In a lift tower, horizontal ties join two 160 mm square columns, their corners rounded to 16 mm, on each side and hold the lift's guide channels, which are welded to the ties' inner faces 560 mm either side of the middle. The columns' facing sides are 1,402 mm apart, and a tie's inner face must be flush with the columns' inner faces. The worst case is the top tie: if the lift runs into its upper stop at the motor's peak torque, 16 kN pushes up 400 mm from the middle, on a line 52 mm inside the tie's inner face. The tower needs six of this plain kind, 120 a year.

The stop's force doesn't pass through the tie, so it twists as well as bends, and that rules out an open channel. I take 60 x 100 x 5 mm box tube in S235 with the 100 mm upright.

As a beam welded in at both ends it sees about 3.0 kNm at the nearer column. With a section modulus of 36,200 mm³, allowing for the rounded corners, that is about 82 MPa. The force acts 82 mm from the tube's centre, so the twist is 1.3 kNm, and the closed section takes it at no more than 25 MPa.

Sawn square to 1,402 mm, the tube would not reach the columns with its inner wall: this would lie over their rounded corners, with a gap of 4 mm at the wall's back and 16 mm at its face. The twist needs that wall joined, so the tube is laser-cut to 1,410 mm, with its ends shaped round the columns. The inner wall runs on 4 mm at each end, which leaves 0.4 mm at its back and 12 mm at its face. That groove is narrow enough at its root to weld without a backing strip, and it is filled from inside the tower, flush with the wall's face and over the full height. The other three walls meet the column and are welded along their outsides. Turned end for end, the same tie serves either side of the tower. The tube's flat 60 mm depth keeps it well inside the 160 mm columns and leaves the space outside it free. The lower ties use the same piece, though they carry far less.

The model, in build123d:

```python
"""Side tie. z runs along it from its middle, and y points up.

Its +x face looks into the tower; turned end for end, it serves the other side.
"""

from build123d import *

NEAR, FAR = SIDES = (-1, 1)
LIFT_CHAIN = dict(pitch=25.4, roller=15.88, wide=36, plate=21, tooth=16.2, teeth=21)  # ISO 606 16B-1
SHAFT_X = 61.5 * LIFT_CHAIN["pitch"] / 2  # the lift's shafts lie over the columns
COLUMN = (160, 160, 8)
SIDE_TIE, SIDE_TIES_Z = (60, 100, 5), (300, 1220, 2300, 3340)
SIDE_TIE_LIP = 4  # the inner wall runs on so far over the columns' rounded corners, for its weld
CABINET_X = 15
CABINET_BOLTS = (900, SIDE_TIES_Z[1] - SIDE_TIES_Z[0])
FRAME_EARTH_X = 350
ON_FLOOR = (Align.CENTER, Align.CENTER, Align.MIN)
AHEAD = Vector(1, 0, 0)


def across(side):
    return Vector(0, side, 0)


def box_section(width, height, wall):
    with BuildSketch() as section:
        RectangleRounded(width, height, 2 * wall)
        RectangleRounded(width - 2 * wall, height - 2 * wall, wall, mode=Mode.SUBTRACT)
    return section.sketch


def drill(points, way, d, depth):
    """Holes from each point along a direction."""
    with Locations(*[Location(Plane(Vector(p), z_dir=way)) for p in points]):
        Cylinder(d / 2, depth, align=ON_FLOOR, mode=Mode.SUBTRACT)


cabinet = False

with BuildPart() as tie:
    extrude(box_section(*SIDE_TIE), amount=SHAFT_X - COLUMN[0] / 2 + SIDE_TIE_LIP, both=True)
    with BuildSketch(Plane.XZ):  # the columns, whose inner faces are flush with the tie's
        with Locations(*[((SIDE_TIE[0] - COLUMN[0]) / 2, s * SHAFT_X) for s in SIDES]):
            RectangleRounded(COLUMN[0], COLUMN[1], 2 * COLUMN[2])
    extrude(amount=SIDE_TIE[1], both=True, mode=Mode.SUBTRACT)
    if cabinet:
        drill([(-SIDE_TIE[0] / 2, 0, CABINET_X + s * CABINET_BOLTS[0] / 2) for s in SIDES], AHEAD, 8, SIDE_TIE[2])
        drill([(0, -SIDE_TIE[1] / 2, FRAME_EARTH_X)], across(FAR), 6, SIDE_TIE[2])

result = tie.part
```
